- Landing leg under a drone's front motor; it also houses a radio antenna.
- Datum: motor axis at x 0, x outward along the arm, z 0 at the arm's underside.
- Above it is a round motor cup, 24.6 mm outside and 22.4 mm inside, open below, whose floor has its underside at z 5.1. Cooling air must pass.
- Fixings in reach: a 1.7 mm screw from above at (14.4, 0), down to z -4.4, and two M2 motor threads above (-3, ±5.2), whose screws have 5 mm heads.
- The antenna, 2.4 x 28 mm, stands upright at x 11. Its lead goes up into the arm.
- A rubber foot 4 mm high goes below; the floor is at z -52.5. Its plug is 4.1 x 4.4 mm and 2.5 high, under a barb 5.2 mm across.
- Landing at 1 m/s on the two front legs: 0.07 J each.
- 100,000 a year.

At 48.5 mm long, the leg works as a lever on its fixing when the craft lands with some drift. One screw at its head would let it rock, so two of the motor's own screws also clamp it. They pass through posts that rise to the cup's floor, with their heads in wells below.

A moulded ABS piece can combine all this. A 24.4 mm dish closes the cup and has three air holes. Four pegs centre it, and a hollow brace ties the leg to the dish.

The leg tapers from about 11 x 12 mm at the head to 7.6 x 8.4 mm at the end. It is hollow for the antenna, and plastic there does not screen the radio as metal would. A window of 4 x 15 mm opens on the inner face, and a short groove lies at the top of the outer one.

With a plain bore and a shallow hollow in the brace, the leg would sink and hold voids when moulded: it would be solid for up to 4.8 mm between the bore and the outer face, and for 4.2 mm at the brace's low end, beside walls of 1.1 mm. So it is cored to walls of about 1 to 2 mm, and is thicker, at 2.4 mm, only in the short step at its end. The bore widens to x 15.5, tapering with the leg, on both sides of a rib that holds the screw and is 3.8 mm wide at the head. That rib is slotted from outside, 1.6 mm wide and in to x 13.6, from z -7 to the leg's end. The brace's hollow runs down along its sloping underside to z -11.5.

At the end the bore narrows to 3.9 x 4.2 mm, so the foot's barb springs out above a step. Landing strength is to be tested.

The part in FreeCAD (millimetres):

```python
"""Front leg."""

import math
import FreeCAD as App
import Part
from FreeCAD import Vector

WALL = 1.1
DRAFT = 1.0
PIN_DRAFT = 0.6
PILOT_D = 1.36
FRONT_CUP_H = 10.3
CUP_D = 24.6
CUP_DEPTH = 3.8
CUP_FLOOR = 1.4
COVER_T = 1.1
LEG_SCREW = 14.4
LEG_HEAD = [(6.4, 5.6), (11.5, 6), (17.6, 3.5)]  # half outline, from the motor's axis
LEG_END = [(7, 3.8), (11.2, 4.2), (14.6, 3)]
FRONT_LEG_H = 48.5
LEG_PLATE = 1.6
LEG_BORE = (7.7, 12.6, 2.6)  # from, to, half width
LEG_RIB, LEG_BAY_END = 3.8, 15.5  # width of the rib that holds the screw, and how far out the bore reaches on both sides of it
LEG_SLOT = (1.6, 13.6, -7)  # in that rib, from outside: width, innermost x, upper end
FOOT_PLUG, FOOT_BARB, LEG_WELL_D, LEG_WELL_FLOOR = 2.5, 0.5, 5.4, 1
MOTOR_BOLT_R = 6
MOTOR_CLEAR_D = 2.3

# Turns x, y, z into y, z, x
YZ = App.Placement(Vector(0, 0, 0), App.Rotation(Vector(1, 1, 1), 120)).toMatrix()


def lean(height, degrees=DRAFT):
    return abs(height) * math.tan(math.radians(degrees))


def polar(r, degrees):
    return (r * math.cos(math.radians(degrees)), r * math.sin(math.radians(degrees)))


def inset(points, by):
    """The outline with each side moved inward."""
    points = [Vector(x, y, 0) for x, y in points]
    way = math.copysign(1, sum(a.cross(b).z for a, b in zip(points, points[1:] + points[:1])))
    moved = []
    for a, b, c in zip(points[-1:] + points[:-1], points, points[1:] + points[:1]):
        m, n = (Vector(0, 0, way).cross(side.normalize()) for side in (b - a, c - b))
        p = b + (m + n) * (by / (1 + m.dot(n)))
        moved.append((p.x, p.y))
    return moved


def ring(points, z, radius=0.0):
    """A closed wire through the points at height z, whose corners may be rounded."""
    points = [Vector(x, y, z) for x, y in points]
    if not radius:
        return Part.makePolygon(points + points[:1])
    arcs = []
    for a, b, c in zip(points[-1:] + points[:-1], points, points[1:] + points[:1]):
        u, v = (a - b).normalize(), (c - b).normalize()
        half = u.getAngle(v) / 2
        reach = radius / math.tan(half)
        middle = b + (u + v).normalize() * (radius / math.sin(half) - radius)
        arcs.append((b + u * reach, middle, b + v * reach))
    edges = []
    for arc, following in zip(arcs, arcs[1:] + arcs[:1]):
        edges.append(Part.Arc(*arc).toShape())
        edges.append(Part.LineSegment(arc[2], following[0]).toShape())
    return Part.Wire(edges)


def stack(*rings, radius=0.0):
    """A faceted solid through outlines at several heights, whose corners may be rounded."""
    return Part.makeLoft([ring(points, z, radius) for points, z in rings], True, True)


def prism(points, z0, z1, draft=DRAFT):
    """The outline at z0, narrowing toward z1."""
    return stack((points, z0), (inset(points, lean(z1 - z0, draft)), z1))


def pad(x0, x1, y0, y1, z0, z1, draft=DRAFT):
    return prism([(x0, y0), (x1, y0), (x1, y1), (x0, y1)], z0, z1, draft)


def rod(start, way, length, d0, d1):
    if d0 == d1:
        return Part.makeCylinder(d0 / 2, length, Vector(*start), Vector(*way))
    return Part.makeCone(d0 / 2, d1 / 2, length, Vector(*start), Vector(*way))


def post(at, d, z0, z1, draft=DRAFT):
    """A round post or core pin of diameter d at z0, narrowing toward z1."""
    return rod((at[0], at[1], z0), (0, 0, math.copysign(1, z1 - z0)), abs(z1 - z0), d, d - 2 * lean(z1 - z0, draft))


def pilot(at, mouth, end, lead=0.2):
    """A cored hole with a lead-in at its mouth."""
    way = math.copysign(1, end - mouth)
    funnel = rod((at[0], at[1], mouth - way * 0.1), (0, 0, way), lead + 0.1, PILOT_D + 2 * (lead + 0.1), PILOT_D)
    core = rod((at[0], at[1], mouth + way * lead), (0, 0, way), abs(end - mouth) - lead, PILOT_D, PILOT_D - 2 * lean(end - mouth, PIN_DRAFT))
    return funnel.fuse(core)


def rounded_pad(width, length, radius, at, z0, z1, draft=DRAFT):
    rings = []
    for z, less in ((z0, 0), (z1, lean(z1 - z0, draft))):
        x, y = width / 2 - less, length / 2 - less
        corners = [(at[0] + i * x, at[1] + j * y) for i, j in ((-1, -1), (1, -1), (1, 1), (-1, 1))]
        rings.append(ring(corners, z, radius - less))
    return Part.makeLoft(rings, True, True)


def leg_outline(half):
    return [*((x, -y) for x, y in half), *((x, y) for x, y in reversed(half))]


def leg_groove(reach):
    """The round-ended slot down the front leg's outer face."""
    return rounded_pad(3.2, 12, 1.5, (0, -2.5), LEG_HEAD[2][0] - 1, reach, -3).transformed(YZ)


def leg_slot(height, reach):
    """It cores the screw's rib from outside, from below the screw to the leg's end."""
    width, x, top = LEG_SLOT
    return pad(-width / 2, width / 2, -height - 1, top, x, reach, -DRAFT).transformed(YZ)


def motor_bolts():
    return [polar(MOTOR_BOLT_R, 120 * k) for k in range(3)]


def leg_bore(z0, z1, draft, less=0.0):
    x0, x1, half = LEG_BORE
    return pad(x0 + less, x1 - less, -half + less, half - less, z0, z1, draft)


def leg_rings(height, wall=0.0):
    """The leg's outline at its head, knee and end."""
    knee = [(a[0] + t * (b[0] - a[0]), a[1] + t * (b[1] - a[1])) for a, b, t in zip(LEG_HEAD, LEG_END, (0.45, 0.3, 0.2))]
    return [(inset(leg_outline(half), wall), z) for half, z in ((LEG_HEAD, 0.1 * (wall > 0)), (knee, -0.45 * height), (LEG_END, -height))]


def leg_hollow(height):
    """The bore, which narrows with the leg and ends in a step for the foot's barb; it reaches round both sides of the screw's rib."""
    (x0, x1, _), end = LEG_BORE, FOOT_PLUG - height
    rib = pad(x1, 20, -LEG_RIB / 2, LEG_RIB / 2, 1, end - 1, -0.5)
    return stack(*leg_rings(height, WALL + 0.05)).common(pad(x0, LEG_BAY_END, -9, 9, 1, end, 0.5)).cut(rib)


def leg_window(reach):
    """The antenna's window in the front leg's inner face."""
    return rounded_pad(4, 15, 0.8, (0, -22), LEG_BORE[0] + 0.7, reach, -2).transformed(YZ)


def gusset(wall=0.0):
    """The hollow brace between the front leg and the cup."""
    rings = [(0.2, 3.8, -0.8), (0.7, 3.6, -7.5), (7, 3.4, -14)]
    if wall:
        rings = [(0.2, 3.8, 0, 0.5), (0.8, 3.6, 0.1, -7.2), (4.9, 3.5, 0.2, -11.5)]  # the last follows the sloping underside
        return stack(*((leg_outline([(x + wall, half - wall), (LEG_BORE[0] - wall - less, half - wall)]), z) for x, half, less, z in rings))
    return stack(*((leg_outline([(x, half), (LEG_BORE[0] - 0.3, half)]), z) for x, half, z in rings))


def leg_wells(more=0.0):
    """Two of the motor's screws also draw the long front leg up against the cup's floor"""
    top = FRONT_CUP_H - CUP_DEPTH - CUP_FLOOR
    return [post(at, LEG_WELL_D + 2 * more, top - LEG_WELL_FLOOR + more, -LEG_PLATE - 1, -PIN_DRAFT) for at in motor_bolts()[1:]]


def leg(height, braces, hollows):
    """Origin on the motor's axis, under the cup; the round dish closes the cup."""
    body = post((0, 0), CUP_D - 0.2, 0, -LEG_PLATE, 5)
    body = body.makeFillet(LEG_PLATE - 0.1, [e for e in body.Edges if e.BoundBox.ZMax < -LEG_PLATE + 0.01])
    body = body.cut([post((0, 0), CUP_D - 2 * WALL - 0.4, 0, COVER_T - LEG_PLATE, 20), *(post(polar(7.8, angle), 3.2, 1, -3, 0) for angle in (68, 180, -68))])  # its hollow, and the motor's air holes
    body = body.multiFuse([stack(*leg_rings(height), radius=0.7), *braces]).removeSplitter()
    # Pegs that centre it in the cup, the bore for antenna and foot, and the screw's pilot
    body = body.multiFuse([post(polar(CUP_D / 2 - WALL - 1, angle), 1.8, -0.9, 1.4, 3) for angle in (50, 145, 215, 310)]).removeSplitter()
    body = body.cut([leg_hollow(height), leg_bore(-height - 0.1, FOOT_PLUG + 0.5 - height, 0, FOOT_BARB), pilot((LEG_SCREW, 0), 0, -5.6)])
    return body.cut(hollows)


posts = [shell.common(pad(-9, 9, -9, 9, -LEG_PLATE / 2, 9, 0)) for shell in leg_wells(LEG_WELL_FLOOR)]
holes = [post(at, MOTOR_CLEAR_D, 0, FRONT_CUP_H, 0) for at in motor_bolts()[1:]]

result = leg(FRONT_LEG_H, [gusset(), *posts], [gusset(WALL), leg_window(4), leg_groove(20), leg_slot(FRONT_LEG_H, 19), *leg_wells(), *holes])
Part.show(result)
```
